- Joins a gearmotor, an axle's two bearings and a robot's side wall into one wheel drive. We need 240 a year.
- Datum: the gearhead's mounting face; distances run outward along the axle.
- Gearhead: 60 mm square, 50 mm pilot standing 3 high, four M5×16 screws on a 70 circle through its 8 mm flange. A coupling 38 mm across turns inside.
- Bearings: two 6004 (20 × 42 × 12) with a 13 mm spacer between them; the outer one ends at 75. They must not shift along the axle.
- Shaft seal 30 × 42 × 7, outboard of the bearings.
- Wall: its outer face is at 38 with a 0.5 mm gasket on it. The opening is 60.6 square, and M6 screws from outside stand at ±41 × ±22.
- The turning wheel leaves a 94 mm bore from 56 outward, and a turning flange at 86.
- Loads at the wheel's middle plane, at 91: 185 N of weight and 150 N sideways at the ground, 133 mm below. Torque 20 N m.
- Wet grass and mud.

Gearhead and axle must share one line, and a welded wall can't give it. So pilot bore, bearing seats and the flange's face are turned in a single chucking, from 6061 bar. The mill then cuts the neck to 60 mm square, which passes the wall's opening with 0.3 mm a side. Anodising protects it from the wet.

The 50 mm bore runs 30 deep and gives the coupling room. Behind it a 42 mm bore takes both bearings, pushed in from the gearhead's side against a shoulder 2 mm long. A circlip groove at 38 locks them. The outer bearing sees about (150 × 133 + 185 × 47)/25 = 1,150 N, only 2.3 MPa on its seat, so a 6 mm wall round it is ample.

The seal has its own 42 mm seat at the end, which stops at 84, 2 mm short of the wheel's flange. The mounting flange is 8 mm thick and 106 across, with two flats at 88. The M5 threads are 12 deep, and the screws use 8.

The part in CadQuery (millimetres):

```python
"""Bearing housing. Holds gearmotor, coupling and both bearings in one bore; z = 0 is the gearhead's face."""

from math import cos, radians, sin
import cadquery as cq

SIDES = (-1, 1)
CLEAR = {3: 3.4, 4: 4.5, 5: 5.5, 6: 6.6}  # clearance holes by thread
HULL_W = 364
HULL_Y = HULL_W / 2
GEAR_FLANGE = 60
GEAR_PILOT = 50
GEAR_CIRCLE = 70
GEAR_Y = 144
COUPLING_L = 20
DISC_T = 3
DISC_FLOAT = 0.25
HOUSING_NECK_D, HOUSING_ROOM_L, HOUSING_TAP, HOUSING_NOSE = 80, 30, 12, 54  # the neck has the gearhead's square
HOUSING_FLANGE, HOUSING_FLATS, HOUSING_FLANGE_T, HOUSING_GASKET_T = 106, 88, 8, 0.5
HOUSING_HOLES = [(x * 41, y * 22) for x in SIDES for y in SIDES]
HOUSING_SHOULDER, HOUSING_SHOULDER_L = 37, 2
BEARING_D = 42
BEARING_W = 12
SPACER_L = 13
CIRCLIP_GROOVE = 44.5
CIRCLIP_GROOVE_W = 1.85
SEAL_W = 7
AXLE_HEAD_L = 10.5
FLANGE_Y = HULL_Y + HOUSING_GASKET_T
COUPLING_Y = GEAR_Y + 4
DISC_Y = COUPLING_Y + COUPLING_L + DISC_FLOAT
AXLE_Y = DISC_Y + DISC_T + DISC_FLOAT
BEARING_Y = (AXLE_Y + AXLE_HEAD_L, AXLE_Y + AXLE_HEAD_L + BEARING_W + SPACER_L)
HUB_Y = BEARING_Y[1] + BEARING_W
SEAL_Y = HUB_Y + HOUSING_SHOULDER_L
HOUSING_L = SEAL_Y + SEAL_W - GEAR_Y


def circle(d, start=45, count=4):
    """Points on a bolt circle."""
    return [(d / 2 * cos(radians(start + k * 360 / count)), d / 2 * sin(radians(start + k * 360 / count))) for k in range(count)]


def outline(*points):
    """Half section of a round piece, as (radius, z)."""
    return cq.Workplane("XZ").polyline(points).close()


pilot, neck, flange, nose, seat, c = GEAR_PILOT / 2, HOUSING_NECK_D / 2, HOUSING_FLANGE / 2, HOUSING_NOSE / 2, BEARING_D / 2, 0.5
under, clip, shoulder, seal = [y - GEAR_Y for y in (FLANGE_Y, BEARING_Y[0], HUB_Y, SEAL_Y)]
over = under + HOUSING_FLANGE_T

housing = outline(
    (pilot + c, 0), (neck - 1, 0), (neck, 1), (neck, under), (flange - c, under), (flange, under + c), (flange, over - c), (flange - c, over), (nose, over),
    (nose, HOUSING_L - 1), (nose - 1, HOUSING_L), (seat + c, HOUSING_L), (seat, HOUSING_L - c), (seat, seal), (HOUSING_SHOULDER / 2, seal),
    (HOUSING_SHOULDER / 2, shoulder), (seat, shoulder), (seat, HOUSING_ROOM_L + 1), (seat + 1, HOUSING_ROOM_L), (pilot, HOUSING_ROOM_L), (pilot, c),
).revolve(360, (0, 0, 0), (0, 1, 0))

groove = cq.Workplane("XY", origin=(0, 0, clip)).circle(CIRCLIP_GROOVE / 2).extrude(-CIRCLIP_GROOVE_W)
flats = cq.Workplane("XY").circle(HOUSING_FLANGE).rect(GEAR_FLANGE, GEAR_FLANGE).extrude(under)  # the neck's four flats
sides = cq.Workplane("XY").box(2 * HOUSING_FLANGE, HOUSING_FLATS, HOUSING_L, centered=(True, True, False))
holes = cq.Workplane("XY", origin=(0, 0, over)).pushPoints(HOUSING_HOLES).circle(CLEAR[6] / 2).extrude(-HOUSING_FLANGE_T)
threads = cq.Workplane("XY").pushPoints(circle(GEAR_CIRCLE)).circle(5 / 2).extrude(HOUSING_TAP)  # M5
drills = cq.Workplane("XY").pushPoints(circle(GEAR_CIRCLE)).circle(4.2 / 2).extrude(HOUSING_TAP + 3)

result = housing.cut(groove).cut(flats).intersect(sides).cut(holes).cut(threads).cut(drills)
```
